- What it does: turns with a quarter-turn lock and holds a truck's service door shut by reaching behind the edge of the opening.
- Datum: the lock's axis.
- Lock: a 7 mm square, 2.8 long, beyond a 16 mm round seat. An M5 screw goes into the end of the square.
- Wall: the edge of the opening is 52 from the axis. The wall's back face lies 0.6 mm in front of the seat.
- Motion: 90°. Turned away, it must lie wholly inside the opening, which is free for 250 mm above and below the axis.
- Load: a pull of 50 N on the closed door.
- Dry indoor air; 80 needed a year.

A flat finger is enough, because the lock's seat already lies just behind the wall. I cut it by laser from 3 mm S235 and zinc-plate it.

It reaches 60 mm from the axis, so 8 mm of it lies behind the edge of the opening. The other end stops at 11 mm. The 7.2 mm square hole drops over the lock's 7 mm square. As that square is only 2.8 long, the M5 screw clamps the cam itself and leaves no rattle.

The finger is 20 wide. Its weakest section is beside the square hole, where 12.8 mm of width is left. The 50 N pull at 48 mm bends that to about 125 MPa, roughly half the yield strength. The corners are rounded to 6 mm.

The model, in build123d:

```python
"""Latch cam. Turns behind the edge of the door opening"""

import math
from build123d import *

def both(size, middle=0):
    return (middle - size, middle + size)


SKIN = 3
DOOR_X = 650
DOOR_W = 510
LATCH_X = 1100
WAY = {"X": Vector(1, 0, 0), "Y": Vector(0, 1, 0), "Z": Vector(0, 0, 1)}
CUT = Mode.SUBTRACT


def point(axis, at, level):
    return Vector({"X": (level, *at), "Y": (at[0], level, at[1]), "Z": (*at, level)}[axis])


def outline(axis, corners, level=0):
    """A face through corners (u, v); a third number rounds that corner."""
    spots, runs = [point(axis, c[:2], level) for c in corners], []
    for k, corner in enumerate(corners):
        here = spots[k]
        if len(corner) < 3 or not corner[2]:
            runs.append([here])
            continue
        back, on = (spots[k - 1] - here).normalized(), (spots[(k + 1) % len(spots)] - here).normalized()
        half = math.acos(back.dot(on)) / 2
        tangent, rise = corner[2] / math.tan(half), corner[2] / math.sin(half) - corner[2]
        runs.append([here + back * tangent, here + (back + on).normalized() * rise, here + on * tangent])
    edges = []
    for run, following in zip(runs, runs[1:] + runs[:1]):
        if len(run) == 3:
            edges.append(Edge.make_three_point_arc(*run))
        if (following[0] - run[-1]).length > 1e-6:
            edges.append(Edge.make_line(run[-1], following[0]))
    return Face(Wire(edges))


def prism(axis, corners, start, end, mode=Mode.ADD):
    extrude(outline(axis, corners, start), amount=end - start, dir=WAY[axis], mode=mode)


def rectangle(us, vs, radius=0):
    return [(us[0], vs[0], radius), (us[1], vs[0], radius), (us[1], vs[1], radius), (us[0], vs[1], radius)]


def block(xs, ys, zs, mode=Mode.ADD):
    prism("Z", rectangle(xs, ys), *zs, mode=mode)


with BuildPart() as cam:
    prism("Y", rectangle((-11, DOOR_X + DOOR_W - LATCH_X), both(10), 6), -SKIN, 0)
    block(both(3.6), (-SKIN, 0), both(3.6), CUT)

result = cam.part
```
